This part holds a small camera and tilts with it, from 20° down to 60° up. Datum: the tilt axis, along y; x runs along the lens, y to the left.

The camera body is 19 x 19 mm and 9.5 long, with its back at x 6 and an M2 thread in each side at x 11. A 2.2 mm lead leaves the middle of its back and needs room to flex.

On the left is a single-arm servo horn: hub 7 mm across, arm 4 mm wide and 1.5 thick, reaching 14 mm rearward from the axis, inner face at y 8.4. Its M2 screw has a 4 mm head and can only be driven from the right, along the axis. On the right, a fixed wall from y -11.5 to -15.5 has an 8 mm bore. It reaches 7.5 mm ahead of the axis, behind it and above it, so a screw head farther out swings past. The servo's wall begins at y 16.8.

A floor lies 17.5 mm below the axis. The servo can give 0.15 N·m. We need 50 a year for dry indoor use.

The cradle is a PETG box, 22 mm square and 32 long. It is printed on its left side, so the journal stands upright and comes out round. The right side then hangs over the hollow and needs support, which comes out through the open front, rear and underside.

The camera slides into a 19.3 mm square pocket from the front, and M2 screws hold it from both sides. Behind it the box is open at the rear and below, so the lead can flex.

A pocket 2.6 mm deep, shaped like the horn with 0.1 mm play, takes the torque on the arm and not on the small screw. A 2 mm floor under the horn carries that screw.

The journal on the right is 7.6 mm across and 4.3 long. Its 5 mm bore passes the screw's 4 mm head and the driver.

A plain box would hit the floor: its lower rear corner would sweep 19.4 mm from the axis, and at 60° up it would point almost straight down. I cut that corner off by 8 mm. The lowest point is then 15.8 mm below the axis, against 17.5 available.

CAD program (FreeCAD, mm):

```python
"""Camera cradle. The origin is on the tilt axis; x runs along the lens."""

import math

import FreeCAD as App
import Part
from FreeCAD import Vector

LEAD_IN = 0.4
CRADLE_W, CRADLE_L, CRADLE_HEEL = 22, 32, 8
CRADLE_WINDOW = ((13.6, 3.8), (9.4, 3.8), (6.4, 0))
TRUNNION_D = 8
TRUNNION_BORE = 5
TRUNNION_L = 4.3
TRUNNION_PLAY = 0.4
CAMERA_W = 19
CAMERA_BACK_X = 6
CAMERA_SCREW_X = 11
HORN_HUB_D = 7
HORN_ARM_L = 12
HORN_SEAT_Y = 8.4
HORN_FLOOR = 2


def both_sides(points):
    """A whole outline from its half at y >= 0."""
    return [*points, *[(x, -y) for x, y in reversed(points) if y]]


def prism(points, direction):
    return Part.Face(Part.makePolygon([*points, points[0]])).extrude(direction)


def horn_outline(y, play):
    hub_r = HORN_HUB_D / 2 + play
    arm_r = 2 + play
    neck_x = -math.sqrt(hub_r**2 - arm_r**2)
    hub_low, hub_high = Vector(neck_x, y, -arm_r), Vector(neck_x, y, arm_r)
    tip_low, tip_high = Vector(-HORN_ARM_L, y, -arm_r), Vector(-HORN_ARM_L, y, arm_r)
    return Part.Face(Part.Wire([
        Part.Arc(hub_low, Vector(hub_r, y, 0), hub_high).toShape(),
        Part.LineSegment(hub_high, tip_high).toShape(),
        Part.Arc(tip_high, Vector(-HORN_ARM_L - arm_r, y, 0), tip_low).toShape(),
        Part.LineSegment(tip_low, hub_low).toShape(),
    ]))


half, end, inside = CRADLE_W / 2, CRADLE_L / 2, CAMERA_W + 0.3

side = [(end, -half), (end, half), (-end, half), (-end, CRADLE_HEEL - half), (CRADLE_HEEL - end, -half)]
cradle = prism([Vector(x, -half, z) for x, z in side], Vector(0, CRADLE_W, 0))
cradle = cradle.cut(Part.makeBox(end, inside, inside, Vector(CAMERA_BACK_X, -inside / 2, -inside / 2)))

# open behind and below for the lead
lead_y = HORN_SEAT_Y - HORN_FLOOR
cradle = cradle.cut(Part.makeBox(CRADLE_L, 2 * lead_y, CRADLE_W,
                                 Vector(CAMERA_BACK_X - CRADLE_L, -lead_y, inside / 2 - CRADLE_W)))
cradle = cradle.cut(prism([Vector(x, y, half) for x, y in both_sides(CRADLE_WINDOW)], Vector(0, 0, -half)))

trunnion = Part.makeCylinder((TRUNNION_D - TRUNNION_PLAY) / 2, TRUNNION_L, Vector(0, -half, 0), Vector(0, -1, 0))
rim = [e for e in trunnion.Edges if abs(e.CenterOfMass.y + half + TRUNNION_L) < 0.01]
cradle = cradle.fuse(trunnion.makeChamfer(LEAD_IN, rim)).removeSplitter()
cradle = cradle.cut(Part.makeCylinder(TRUNNION_BORE / 2, CRADLE_W, Vector(0, 0, 0), Vector(0, -1, 0)))

cradle = cradle.cut(horn_outline(HORN_SEAT_Y, 0.1).extrude(Vector(0, half, 0)))
for x in (0, CAMERA_SCREW_X):
    cradle = cradle.cut(Part.makeCylinder(1.2, CRADLE_W, Vector(x, -half, 0), Vector(0, 1, 0)))

result = cradle.removeSplitter()
Part.show(result)
```
